Planet gear for the fast stage of a crawler's track drive. Three run in each gearbox, so 1,800 are needed a year.

- Axis 36 mm from the gearbox axis; its fellows stand 120° to either side.
- Meshes with a 12-tooth sun and a 60-tooth internal ring, both module 2, 25°, with teeth thinned by 0.08 mm. Backlash wanted: 0.1 to 0.3 mm.
- Runs on a drawn-cup needle bearing HK2012, 20 x 26 x 12 mm, whose cup needs a tight, round bore.
- Sits in a carrier slot 15.4 mm wide, between two hardened washers, 35 mm across and 1 mm thick.
- 1.45 kN at each mesh at peak, both ways; 1,300 rpm on its pin.
- Oil splash. Tooth flanks can't be ground after hardening.

Sun and ring fix the tooth count: (60 - 12) / 2 = 24. The tips then measure 52 mm. Neighbouring axes are 62.4 mm apart, so the planets clear each other by 10 mm.

The slot less two washers leaves 13.4 mm. I take 13 mm of width, for 0.2 mm of play at each side; that also covers the 12 mm bearing.

Each tooth is loaded on one flank by the sun and on the other by the ring, so it bends both ways in every turn. Hence 16MnCr5: turned from bar, hobbed, and carburised to 0.4 mm, with a tough core. As the flanks stay as hardened, the teeth are thinned by 0.08 mm, which gives 0.16 mm of backlash at both meshes and takes up some distortion.

The bore is ground after hardening to 25.98 mm, because a drawn cup takes its roundness from its seat. Some 8.5 mm of steel remains between bore and tooth roots. The bearing carries 2 x 1.45 = 2.9 kN.

The part in build123d (millimetres):

```python
"""First planet, drawn on its own axis, which stands 36 mm from the gearbox axis; z = 0 is one end face."""

import math
from build123d import *

DRUM_L = 103
MODULE = 2
PRESSURE = 25
BACKLASH = 0.08
Z_PLANET_1 = 24
WIDTH_1 = 13
NEEDLE_D = 26
NEEDLE_SEAT = NEEDLE_D - 0.02


def tip(teeth):
    return MODULE * (teeth + 2)


def C(size):
    return chamfer, size


def planet_outline(teeth, width, bore):
    return [(bore, 0, C(0.5)), (tip(teeth), 0, C(0.5)), (tip(teeth), width, C(0.5)), (bore, width, C(0.5))]


def section(corners):
    """Half section of a turned piece."""
    with BuildSketch() as half:
        Polygon(*[(d / 2, z) for d, z, *_ in corners], align=None)
        for d, z, *edge in corners:
            for dress, size in edge:
                dress(half.vertices().sort_by_distance((d / 2, z, 0))[0], size)
    return Plane.XZ * half.sketch


def toothed(module, teeth, pressure, root, crest, thicker, rounded=0):
    """Involute outline with a tooth on +x; thicker is added to the tooth at the pitch circle, and the crest is rounded to that depth."""
    base = module * teeth / 2 * math.cos(math.radians(pressure))

    def involute(r):
        angle = math.acos(min(1, base / r))
        return math.degrees(math.tan(angle) - angle)

    def point(r, side, turn):
        half = 90 / teeth + math.degrees(thicker / (module * teeth)) + involute(module * teeth / 2) - involute(r)
        return Vector(r, 0).rotate(Axis.Z, turn + side * half)

    foot, top = max(base, root / 2), crest / 2 - rounded
    radii = [foot + (top - foot) * (k / 5) ** 1.5 for k in range(6)]
    with BuildSketch() as outline:
        with BuildLine():
            for turn in spaced(teeth):
                for side in (-1, 1):
                    Spline([point(r, side, turn) for r in radii])
                    if foot > root / 2:
                        Line(point(root / 2, side, turn), point(foot, side, turn))
                ThreePointArc(point(top, -1, turn), point(crest / 2, 0, turn), point(top, 1, turn))
                RadiusArc(point(root / 2, 1, turn), point(root / 2, -1, turn + 360 / teeth), -root / 2)
        make_face()
    return outline.sketch


def hobbed(module, teeth, pressure, thinner):
    """The gaps that a hob cuts."""
    with BuildSketch() as gaps:
        Circle(module * (teeth + 4) / 2)
        add(toothed(module, teeth, pressure, module * (teeth - 2.5), module * (teeth + 2.1), -thinner), mode=Mode.SUBTRACT)
    return gaps.sketch


def spaced(count, start=0):
    return [start + 360 * k / count for k in range(count)]


outline = planet_outline(Z_PLANET_1, WIDTH_1, NEEDLE_SEAT)
teeth = Z_PLANET_1

with BuildPart() as wheel:
    revolve(section(outline), Axis.Z)
    extrude(hobbed(MODULE, teeth, PRESSURE, BACKLASH), DRUM_L, mode=Mode.SUBTRACT)

result = wheel.part
```
